This bracket holds a small hydraulic ram between two frame plates 40 mm apart, and keeps the ram's pad from turning. Datum: the ram's axis at its shoulder; z toward the pad, x across the plates.

- Ram: nose M30 × 1.5, z 0 to 16; behind it a 34 mm barrel. An oil elbow fills the +y side from z 0 back. The shoulder counts with its shim of about 1 mm, which is peeled until the elbow's port faces +y.
- Guide rod on the pad's yoke: 7.92 mm, at y −29. At full stroke, 88 mm, its tail is at z −6.
- Yoke, drawn back: z 18.
- Either plate may be the outer one; only that one is reached with a spanner. Its 9 mm holes lie at (y, z) 24, 8; −42, 8; −42, −26.
- Room: y −54 to 37, z down to −42.

The ram pushes with 1.72 kN, and the pad can drag sideways with 300 N. It slides in from the pad's end. Seawater; 36 a year.

The bracket is an L. A web 16 mm thick takes the ram's nose over its full thread, and one leg runs back beside the barrel. The leg stands on the −y side, since the elbow needs the other, and clears the barrel by 5 mm.

The leg makes the guide 52 mm long. At full stroke the rod still has 22 mm in it, from z −6 to 16.

It is milled from 6061-T6. Nose thread and guide are cut in one set-up, because the rod binds if they aren't parallel; hard anodising gives the guide a wearing surface. Three M8 threads go right through, so one bracket suits either hand.

The width is 39.5, which leaves 0.5 mm to slide in, and the leg's end has a 1 mm chamfer to find the gap.

The part in build123d (millimetres):

```python
"""Ram bracket. z = 0 at the ram's shoulder and points to the pad; u is -y and v is -z."""

from build123d import *

CORE_T = 40
NOSE_D = 30
NOSE_L = 16
BRACKET_U, LEG_U, LEG_H, BRACKET_BOLTS = (-33, 52), 22, 36, [(-24, -8), (42, -8), (42, 26)]  # along u = -y and v = -z
BRACKET_W, BRACKET_LEAD = CORE_T - 0.5, 1
GUIDE_U = 29
GUIDE_D = 8
DOWN = (Align.CENTER, Align.CENTER, Align.MAX)
CUT = Mode.SUBTRACT


def facing(at, normal):
    """The place at a point whose z points along the normal."""
    return Plane(origin=at, z_dir=normal).location


def holes(d, points):
    with Locations(*points):
        Circle(d / 2, mode=CUT)


def bored(d, depth):
    Cylinder(d / 2, depth, align=DOWN, mode=CUT)


near, far = BRACKET_U
with BuildPart() as part:
    with BuildSketch(Plane.XY.offset(NOSE_L)):
        with Locations((0, -(near + far) / 2)):
            RectangleRounded(BRACKET_W, far - near, 2)
        holes(NOSE_D, [(0, 0)])
        holes(GUIDE_D, [(0, -GUIDE_U)])
    extrude(amount=-NOSE_L - LEG_H)
    with Locations((0, -LEG_U, 0)):
        Box(CORE_T, LEG_U - near, LEG_H, align=(Align.CENTER, Align.MIN, Align.MAX), mode=CUT)
    chamfer(part.faces().sort_by(Axis.Z)[0].outer_wire().edges(), BRACKET_LEAD)
    with Locations(*[facing((BRACKET_W / 2, -u, -v), (1, 0, 0)) for u, v in BRACKET_BOLTS]):
        bored(8, BRACKET_W)

result = part.part
```
